A lifebuoy's battery pack and speed controller lie in a sealed case, and this part is its wall. Each end slides over a round plug, 86.7 mm across, with an 83 x 2.5 mm O-ring in a groove 3.3 mm wide that starts 4 mm inside the plug's shoulder. From the lower shoulder the 86.6 mm pack ends at 323 mm; a 4 mm cable crosses 20 mm beyond it, and the upper plug reaches 10 mm in. The case enters the float through a 100 mm hole. The 2.15 kg pack gives off 39 W for 19 minutes, and the space outside may flood to 1 m with sea water. 1,200 a year.

Drawn 6063 tube, 90 mm across with a 1.5 mm wall, has the 87 mm bore the plugs need and passes the 100 mm hole. It is sawn and faced. There are no holes in it, so the two O-rings are the only seals it needs.

The length is 365 mm: the cable's crossing takes it to 345 mm, the plug takes 10 mm at the far end, and 10 mm is left between them.

In that bore each O-ring is squeezed by 0.5 mm. Standing free it measures 88 mm, so each end is opened to 88.4 mm over 2 mm; a square edge would shave the ring. This still leaves 0.8 mm of metal at the mouth.

Water at 1 m stresses the wall by only 0.3 MPa. The metal's other task is heat: 45 kJ spread over pack and tube warms them by under 20 K.

The part in build123d (millimetres):

```python
"""Battery tube. It has no holes. It takes up the pack's heat: 39 W at the rated current warm both by 18 K in a whole discharge."""

from build123d import *

TUBE_D = 90
TUBE_WALL = 1.5
TUBE_L = 365
TUBE_LEAD_IN = (0.7, 2)


def profile(*points):
    """A closed half section (radius, z) to revolve."""
    return Face(Wire.make_polygon([(r, 0, z) for r, z in points]))


bore, (wide, long) = TUBE_D / 2 - TUBE_WALL, TUBE_LEAD_IN
with BuildPart() as tube:
    revolve(profile((bore + wide, 0), (TUBE_D / 2, 0), (TUBE_D / 2, TUBE_L), (bore + wide, TUBE_L), (bore, TUBE_L - long), (bore, long)), Axis.Z)

result = tube.part
```
